Rear housing and backbone of a robot's head, 148 mm wide. Datum: head centre on the neck axis; front is −y. 50 a year.

- Neck flange: 42 across, top at z −56.2, 10 mm cable bore. Four M3 screws on a 32 mm circle at 45° rise 4 mm above it; a 3.4 mm locating hole lies at x 16.
- Face frame: butts at y −34.4; 2.2 mm screws from behind at x ±65.6, z ±20.
- Side caps cover all beyond x ±52.5, with hooks 7 wide at y −10 and 20, catching at z ±44.
- Microphone board, 72 × 12, on y −16, z −44.5: screws at x ±22, ports at x ±30 facing rearward, each on a 6 mm rubber ring.
- The neck cable is tied at y 4, z −44.
- Computer, screen and camera inside give off about 4.5 W.
- 50 N straight down on the crown.

The shell links face, caps and neck, and its weight sits high, so walls are 1.8 mm. PA12 is sintered with the open face up; once out of the bed, the shell is turned over and the powder pours out.

The neck load enters a 48 mm pad, 5 thick, with 2 mm ribs to side and rear walls. It has a 42.4 mm recess for the flange, pockets for four M3 inserts, and a 3 mm peg that lets the head go on only one way. On the crown, a flat strip 105 long and 60 wide with fixed ends would see about 20 MPa under 50 N; the arch helps.

Each side has a 62 × 84 mm window with notches for the caps' hooks, which gives hands a way to the plugs. Eight rear slots, 60 × 2.5 mm, sit four low and four high, so warm air rises through. Lugs beyond the side walls take the face screws, hidden under the caps. Ducts of about 2 mm lead from the microphones to under the chin.

CAD program (CadQuery, mm):

```python
"""Head shell."""

import math
import cadquery as cq

WALL = 2  # ribs and webs; the shell's own wall is HEAD_WALL
FIT = 0.2  # between sintered faces that slip together
LEAD_IN = 0.4
FAR = 200  # reach of cutting bodies
PILOT = {1.7: 1.3, 2: 1.6, 2.2: 1.7, 2.9: 2.3}  # thread-forming screw: its hole in nylon
CLEAR = {2: 2.3, 2.2: 2.5, 2.5: 2.7, 2.9: 3.2, 3: 3.4}  # screw: its clearance hole
INSERT_D, INSERT_L = 4, 4  # heat-set insert M3
LAP_T = 1.4
VENT_W, VENT_CORNER, VENT_PITCH = 2.5, 0.8, 5.5  # all slots
HOOK_W = 7
TIE_D = 9
TIE_W = 2.5
SPINDLE_BORE = 10
FLANGE_D, FLANGE_T, FLANGE_Z, FLANGE_CIRCLE = 42, 4, 183, 32
HEAD_PEG = (FLANGE_CIRCLE / 2, 0)  # clocks the head on the flange
PEG_D = 3
HEAD_Z = 243.2
HEAD_WALL = 1.8  # rear shell and side caps, kept light
HEAD_SIDE = [(72.3, 0), (71.7, 15), (70.1, 29), (67.5, 41), (64.9, 47), (60.8, 51.5), (53, 55)]  # a quarter of the section: across, up
REAR_ROUND = HEAD_SIDE + [(40, 57), (20, 58.8), (0, 59.3)]
BEAD_BACK = -34.4
HEAD_REAR = [(BEAD_BACK, 72.3, 59.3), (5, 74, 59.6), (37, 74, 59), (43.5, 73.2, 58.2), (46, 69.5, 54.5)]
CAP_X = 52.5
FACE_SCREW_X, FACE_SCREW_Z, FACE_LUG_T, SMALL_BOSS = 65.6, 20, 2.5, 5.2
SIDE_WINDOW_Y, SIDE_WINDOW, CAP_HOOK_Y, CAP_NOTCH = 5, (62, 84), (-10, 20), 2
HEAD_VENT_L, HEAD_VENT_Z, HEAD_VENTS = 60, 30, 4  # air for the computer, in low and out high
NECK_PAD_D, NECK_PAD_T = 48, 5
MIC_W = 12
MIC_PITCH = 60
MIC_HOLES = 44
MIC_Y = -16
MIC_Z = -44.5
MIC_PORT = 2
BOOT_D = 6
BOOT_SEAT = 1.2
HEAD_TIE_Y, HEAD_TIE_Z = 4, -44
FLANGE_TOP = FLANGE_Z + FLANGE_T - HEAD_Z


def grid(pitch_x, pitch_y):
    return [(x * pitch_x / 2, y * pitch_y / 2) for x in (-1, 1) for y in (-1, 1)]


def ring_of(count, circle, start=0):
    return [(circle / 2 * math.cos(a), circle / 2 * math.sin(a)) for a in (math.radians(start + 360 * k / count) for k in range(count))]


HEAD_TIE = (0, HEAD_TIE_Y, HEAD_TIE_Z)  # in the head
MICS = cq.Workplane("XZ", origin=(0, MIC_Y, MIC_Z))  # in the head
MIC_SCREWS = [(-MIC_HOLES / 2, 0), (MIC_HOLES / 2, 0)]
MIC_PORTS = [(-MIC_PITCH / 2, 0), (MIC_PITCH / 2, 0)]
FLANGE_SCREWS = ring_of(4, FLANGE_CIRCLE, 45)
FACE_SCREWS = grid(2 * FACE_SCREW_X, 2 * FACE_SCREW_Z)


def block(x=(-FAR, FAR), y=(-FAR, FAR), z=(-FAR, FAR)):
    (x0, x1), (y0, y1), (z0, z1) = sorted(x), sorted(y), sorted(z)
    return cq.Workplane("XY", origin=(x0, y0, z0)).box(x1 - x0, y1 - y0, z1 - z0, centered=False)


def running(steps):
    """Distances from the start, after each step."""
    out = [0]
    for step in steps:
        out.append(out[-1] + step)
    return out


def even(rows, count):
    """Rows at even steps, on curves that pass through the given ones and never overshoot them."""
    steps = [math.hypot(b[0] - a[0], max(abs(v - u) for u, v in zip(a[1:], b[1:]))) for a, b in zip(rows, rows[1:])]
    rates = [[(v - u) / h for u, v in zip(a, b)] for a, b, h in zip(rows, rows[1:], steps)]
    slopes = [rates[0], *([2 * p * q / (p + q) if p * q > 0 else 0 for p, q in zip(a, b)] for a, b in zip(rates, rates[1:])), rates[-1]]
    starts, out = running(steps), []
    for i in range(count):
        s = starts[-1] * i / (count - 1)
        k = min(sum(start <= s for start in starts), len(steps)) - 1
        t, h = (s - starts[k]) / steps[k], steps[k]
        out.append([(1 + 2 * t) * (1 - t) ** 2 * a + t * (1 - t) ** 2 * h * p + t * t * (3 - 2 * t) * b + t * t * (t - 1) * h * q
                    for a, b, p, q in zip(rows[k], rows[k + 1], slopes[k], slopes[k + 1])])
    return out


def section(quarter, half_x, half_z, y):
    """A closed curve, symmetric both ways, through a quarter's points, stretched to these half sizes. It starts at -x."""
    half = [(-u, v) for u, v in quarter] + quarter[-2::-1]
    points = half + [(u, -v) for u, v in half[-2:0:-1]]
    run = running(math.dist(a, b) for a, b in zip(points, points[1:] + points[:1]))
    placed = [cq.Vector(u * half_x / quarter[0][0], y, v * half_z / quarter[-1][1]) for u, v in points]
    return cq.Wire.assembleEdges([cq.Edge.makeSpline(placed, periodic=True, parameters=[s / run[-1] for s in run])])


def head_rear(inset=0):
    loft = cq.Solid.makeLoft([section(REAR_ROUND, w - inset, h - inset, y - inset) for y, w, h in even(HEAD_REAR, 30)])
    return cq.Workplane(obj=loft)


def tie_post(length):
    """A half-round trough along z, on the +y side of the bundle that a cable tie binds to it; its lip keeps the tie on."""
    inner, outer, end = TIE_D / 2 - 1.5, TIE_D / 2, TIE_W / 2 + FIT
    return (
        cq.Workplane("XZ")
        .polyline([(inner, -length), (outer, -length), (outer, end), (outer + 0.8, end), (outer + 0.8, end + 1.2), (inner, end + 1.2)])
        .close()
        .revolve(180, (0, 0, 0), (0, 1, 0))
    )


inside = cq.Workplane("XY", origin=(0, 0, FLANGE_TOP + NECK_PAD_T)).circle(NECK_PAD_D / 2).extrude(-20)
for side in (1, -1):
    inside = inside.union(block((side * (MIC_HOLES / 2 - 3.5), side * (MIC_PITCH / 2 + 5)), (MIC_Y, MIC_Y + 7), (-FAR, MIC_Z + MIC_W / 2 - 1)))
for x, y in (((WALL / 2 - CAP_X, CAP_X - WALL / 2), (-WALL / 2, WALL / 2)), ((-WALL / 2, WALL / 2), (0, FAR))):  # ribs from the pad to the walls
    inside = inside.union(block(x, y, (-FAR, FLANGE_TOP + NECK_PAD_T)))
inside = inside.intersect(head_rear(WALL / 2))

shell = head_rear().intersect(block((-CAP_X, CAP_X)))
lap_outer, lap_inner = head_rear(HEAD_WALL + FIT), head_rear(HEAD_WALL + FIT + LAP_T)
for side in (1, -1):  # laps under the side caps
    shell = shell.union(lap_outer.intersect(block((side * CAP_X, side * (CAP_X + 2.5)), (BEAD_BACK, FAR))).cut(lap_inner))
shell = shell.cut(head_rear(HEAD_WALL).intersect(block((HEAD_WALL - CAP_X, CAP_X - HEAD_WALL))))

# service windows; the caps hook into their notches, which keep them from sliding
windows = (
    cq.Workplane("YZ", origin=(0, SIDE_WINDOW_Y, 0))
    .rect(*SIDE_WINDOW)
    .extrude(FAR / 2, both=True)
    .edges("|X")
    .fillet(8)
)
notches = (
    cq.Workplane("YZ")
    .pushPoints([(y, 0) for y in CAP_HOOK_Y])
    .rect(HOOK_W + 2 * FIT, SIDE_WINDOW[1] + 2 * CAP_NOTCH)
    .extrude(FAR / 2, both=True)
)
shell = shell.cut(windows.union(notches))

for z in (-HEAD_VENT_Z, HEAD_VENT_Z):  # vents
    shell = shell.cut(
        cq.Workplane("XZ", origin=(0, HEAD_REAR[-1][0] - 2 * WALL, z))
        .rarray(1, VENT_PITCH, 1, HEAD_VENTS)
        .rect(HEAD_VENT_L, VENT_W)
        .extrude(-3 * WALL)
        .edges("|Y")
        .fillet(VENT_CORNER)
    )
shell = shell.union(inside)

for x, z in FACE_SCREWS:  # lugs under the side caps
    side = math.copysign(1, x)
    lug = block((side * CAP_X, x + side * SMALL_BOSS / 2), (BEAD_BACK, BEAD_BACK + FACE_LUG_T), (z - 4, z + 4))
    web = (
        cq.Workplane("XY", origin=(0, 0, z))
        .polyline([(side * CAP_X, BEAD_BACK), (x - side * 4, BEAD_BACK), (x - side * 4, BEAD_BACK + FACE_LUG_T), (side * CAP_X, BEAD_BACK + 8)])
        .close()
        .extrude(WALL / 2, both=True)
    )
    shell = shell.union(lug).union(web)
shell = (
    shell.copyWorkplane(cq.Workplane("XZ", origin=(0, BEAD_BACK, 0)))
    .pushPoints(FACE_SCREWS)
    .hole(CLEAR[2.2], FACE_LUG_T)
)
shell = shell.union(tie_post(HEAD_TIE_Z - FLANGE_TOP).translate(HEAD_TIE))

# seat on the neck flange
seat = cq.Plane(origin=(0, 0, FLANGE_TOP), xDir=(1, 0, 0), normal=(0, 0, -1))
shell = shell.cut(cq.Workplane(seat).circle(FLANGE_D / 2 + FIT).extrude(10))
shell = (
    shell.copyWorkplane(cq.Workplane(seat))
    .pushPoints([(0, 0)])
    .cskHole(SPINDLE_BORE + 2 * FIT, SPINDLE_BORE + 2 * (FIT + LEAD_IN), 90, NECK_PAD_T)
)
shell = (
    shell.copyWorkplane(cq.Workplane(seat))
    .pushPoints(FLANGE_SCREWS)
    .cboreHole(CLEAR[3], INSERT_D, INSERT_L, NECK_PAD_T)
)
peg = (
    cq.Workplane(seat)
    .pushPoints([HEAD_PEG])
    .circle(PEG_D / 2)
    .extrude(PEG_D)
    .faces("<Z")
    .edges()
    .chamfer(LEAD_IN)
)
shell = shell.union(peg)

# boot seats and sound ducts, which open under the chin
shell = (
    shell.copyWorkplane(MICS)
    .pushPoints(MIC_SCREWS)
    .cskHole(PILOT[2.2], PILOT[2.2] + 2 * LEAD_IN, 90, 7)
)
shell = (
    shell.copyWorkplane(MICS)
    .pushPoints(MIC_PORTS)
    .cboreHole(MIC_PORT, BOOT_D + 0.8, BOOT_SEAT, 5.2)
)
shell = shell.cut(
    cq.Workplane("XY", origin=(0, MIC_Y + 4, MIC_Z))
    .pushPoints(MIC_PORTS)
    .circle(MIC_PORT / 2 - 0.1)
    .extrude(-20)
)

result = shell
```
